A slide-in battery of 240 g sits in a well on top of an aircraft and is held by one latch in each flank. The user squeezes both and lifts. Distances are from the battery's middle plane, heights from the top of the well's floor.

- The floor is 1.2 mm thick. Its opening is 9 mm long and ends 26.3 mm out.
- The battery shell's flank is 28.6 mm out and has a window 20.4 x 8.4 mm centred 11.5 mm up. Its inner wall, 27.3 mm out, offers a place to fix the latch 20 to 23 mm up.
- Behind both ends of the window stand fixed stops, 25.2 mm out.
- The cells reach 23 mm out.
- Release by fingertip at 10 to 15 N. Gripping the battery elsewhere on the flank must not open it.
- Flame-retardant, as part of the pack; 800,000 a year.

One moulded leaf does the work of lever, spring and hook. It is of flame-retardant PC-ABS V0 and is welded to the shell at the top.

The leaf is 1.6 mm thick and 14 mm wide. It bends below its weld, 8.5 mm above the pad's middle, and its barb lies 21.5 mm below the weld. Pad and leaf together are 3.5 mm thick and hardly bend, so nearly all the bending is in the 4.5 mm between pad and weld. Drawing the barb's 0.8 mm hold from under the floor takes about 15 N on a rigid wall, with E = 2.2 GPa and I = 4.8 mm⁴; that is the top of the range. The stress at the weld is then 21 MPa. The shell's wall gives under the weld and lowers the force, so it must be measured on the first mouldings and set right by the leaf's thickness.

The pad is 20 x 8 mm and lies 0.5 mm below the flank, so a hand round the battery bears on the shell. Its ends meet the stops after about 0.8 mm, which protects the leaf from a hard squeeze. Three pockets behind the pad keep its face 1.2 mm thick.

Below the pad the leaf narrows to 8 mm to pass the floor's opening. The barb's sloped underside lets the battery click in.

The part in FreeCAD (millimetres):

```python
"""Battery latch. A stiff leaf, welded at its top inside the shell. Its pad is sunk in the flank, so that a grip bears on the shell; a fingertip draws the barb from under the well's floor. x runs outward from the battery's middle plane; the top of the well's floor is at z = 41.5."""

import math
import FreeCAD as App
import Part
from FreeCAD import Vector

WALL = 1.2
DECK_Z = 39
WELL_Z = 41.5
LATCH_Z = 53
LEAF_X = 26.2
LEAF_THICK = 1.6
LEAF_WIDE = 14
LATCH_BARB = 0.8
PAD_X = 28.1


def both(half):
    """A plan from its +y half."""
    return [*half, *((-y, z) for y, z in reversed(half))]


def outline(x, y0, y1, z0, z1, r=0):
    """The wire of a rectangle across x, its corners rounded by r."""
    if not r:
        return Part.makePolygon([Vector(x, y, z) for y, z in ((y0, z0), (y1, z0), (y1, z1), (y0, z1), (y0, z0))])
    k = r * (1 - math.sqrt(0.5))
    p = [Vector(x, y, z) for y, z in (
        (y0 + r, z0), (y1 - r, z0), (y1 - k, z0 + k),
        (y1, z0 + r), (y1, z1 - r), (y1 - k, z1 - k),
        (y1 - r, z1), (y0 + r, z1), (y0 + k, z1 - k),
        (y0, z1 - r), (y0, z0 + r), (y0 + k, z0 + k),
    )]
    edges = []
    for i in (0, 3, 6, 9):
        edges.append(Part.LineSegment(p[i], p[i + 1]).toShape())
        edges.append(Part.Arc(p[i + 1], p[i + 2], p[(i + 3) % 12]).toShape())
    return Part.Wire(edges)


def prism(points, along):
    return Part.Face(Part.makePolygon(points + points[:1])).extrude(along)


def block(y0, y1, z0, z1, x0, x1, draft, r=0):
    """The rectangle at x0, drawn to x1; it narrows on the way by draft."""
    d = (x1 - x0) * math.tan(math.radians(draft))
    end = outline(x1, y0 + d, y1 - d, z0 + d, z1 - d, r - d if r else 0)
    return Part.makeLoft([outline(x0, y0, y1, z0, z1, r), end], True, True)


foot, under, tip, half = DECK_Z - 1, WELL_Z - WALL - 0.1, LEAF_X + 0.1 + LATCH_BARB, LEAF_WIDE / 2

plan = both([(4, foot), (4, 46), (half, 48), (half, 64.5)])
leaf = prism([Vector(LEAF_X - LEAF_THICK, y, z) for y, z in plan], Vector(LEAF_THICK, 0, 0))
weld = Part.makeBox(27.27 - (LEAF_X - 0.1), LEAF_WIDE, 3, Vector(LEAF_X - 0.1, -half, 61.5))
plan = [(LEAF_X - 0.1, foot), (LEAF_X, foot), (tip, under - 0.4), (tip, under), (LEAF_X - 0.1, under)]
barb = prism([Vector(x, -4, z) for x, z in plan], Vector(0, 8, 0))
pad = block(-10, 10, LATCH_Z - 4, LATCH_Z + 4, 26, PAD_X, 1, 2.3)
latch = leaf.multiFuse([weld, barb, pad]).removeSplitter()

for y in (-4.2, 0, 4.2):
    latch = latch.cut(block(y - 1.4, y + 1.4, LATCH_Z - 2.6, LATCH_Z + 2.6, 24, PAD_X - WALL, 1))

result = latch
Part.show(result)
```
